A tuba's water key closes a drain hole with a cork pad, 8 mm in diameter and 3 mm thick, and this part holds the pad on the key. The key is a 2 mm thick blade whose straight edge bears on the part's back. The drain's lip is 4.3 mm across and sinks 0.3 mm into the cork under a spring force of about 4 N; no metal may touch it, even when the cork has worn. The pad must be replaceable. It lives in breath water, and 120 are made each year.

The cork needs support all round but must stand proud of the metal. A recess 8.1 mm across and 1.8 mm deep leaves 1.2 mm of cork showing. With the lip sunk 0.3 mm, 0.9 mm remains for wear before the rim comes level with the lip.

The cup is 10 mm outside, which leaves a wall of nearly 1 mm, and its back is 1.2 mm thick, a flat seat for brazing the blade. The spring force hardly loads it. It is turned from nickel silver bar in one setting, as it is a plain round part, and its back edge is rounded to 1 mm. The pad is glued in after brazing and plating, so heat never reaches it and an old one can be picked out.

The model, in FreeCAD:

```python
"""Pad cup."""

import FreeCAD as App
import Part
from FreeCAD import Vector

GAP = 0.05
PAD_D = 8
CUP_H = 3

bottom = Vector(0, 0, 1.2 - CUP_H)

cup = Part.makeCylinder(5, CUP_H, bottom)
top_edges = [e for e in cup.Edges if e.BoundBox.ZMin > 0]
cup = cup.makeFillet(1, top_edges)

pocket = Part.makeCylinder((PAD_D + 2 * GAP) / 2, CUP_H - 1.2, bottom)

result = cup.cut(pocket)
Part.show(result)
```
